Two ball bearings of 15 mm bore, together 22 mm wide, carry a belt pulley on this fixed shaft, and the belt pulls with up to 2,400 N. The shaft's ends lie in 15.05 mm wide slots in a fork, whose cheeks are at least 6 mm thick with inner faces 32.6 mm apart; the slots open toward the pull, so an M3 screw in each cheek, 19.3 mm from the middle and in line with the pull, must hold the shaft in the slot's root. Walls 22.8 mm from the middle bound it at each end. The bearings' inner rings must not wander sideways. One goes into each of 1,000 machines a year.

I turn this shaft from C45 and blacken it. At 14.99 mm it slips into the bearings by hand, which is allowed because their inner rings stand still under a fixed load.

Each bearing carries 1,200 N, 5.5 mm from the middle, and each cheek holds at 19.3 mm. The bending moment is 1,200 x 13.8 = 16,600 N mm, or 50 MPa on a full 15 mm section. Two grooves, 14.3 mm in diameter and 11 mm from the middle, take circlips that keep the bearings together.

Each end has a flat 6 mm from the axis with a 3.4 mm cross hole. The flat is 9 mm wide, so the 5.5 mm screw head sits square on it, and the screw also stops the shaft from turning. The length of 44.2 mm reaches nearly through both cheeks and stays clear of the walls.

The part in CadQuery (millimetres):

```python
"""Idler shaft."""

import cadquery as cq

lead_in = 0.5
clear = {3: 3.4, 4: 4.5, 5: 5.5}
idler_bearing = (15, 35, 11)
axle_d, axle_l, axle_flat = 14.99, 44.2, 6
axle_clip, axle_clip_groove_w = (15, 14.3, 1, 2.2), 1.1
fork_w = 44.6
fork_cheek = 6
axle_screw_y = (fork_w - fork_cheek) / 2


def grooved_pin(diameter, length, groove_d, groove_w, groove_z, edge):
    grooves = (
        cq.Workplane("XZ")
        .pushPoints([((groove_d + diameter) / 2, s * (groove_z + groove_w / 2)) for s in (-1, 1)])
        .rect(diameter, groove_w)
        .revolve(360, (0, 0, 0), (0, 1, 0))
    )
    return (
        cq.Workplane("XY")
        .circle(diameter / 2)
        .extrude(length / 2, both=True)
        .faces("|Z")
        .edges()
        .chamfer(edge)
        .cut(grooves)
    )


flat_z = fork_w / 2 - fork_cheek
flats = (
    cq.Workplane("XY")
    .pushPoints([(0, axle_flat, s * (flat_z + fork_cheek / 2)) for s in (-1, 1)])
    .box(axle_d, axle_d, fork_cheek, centered=(True, False, True))
)
screw_holes = (
    cq.Workplane("XZ", origin=(0, axle_flat, 0))
    .pushPoints([(0, s * axle_screw_y) for s in (-1, 1)])
    .circle(clear[3] / 2)
    .extrude(axle_d)
)

result = (
    grooved_pin(axle_d, axle_l, axle_clip[1], axle_clip_groove_w, idler_bearing[2], lead_in)
    .cut(flats)
    .cut(screw_holes)
)
```
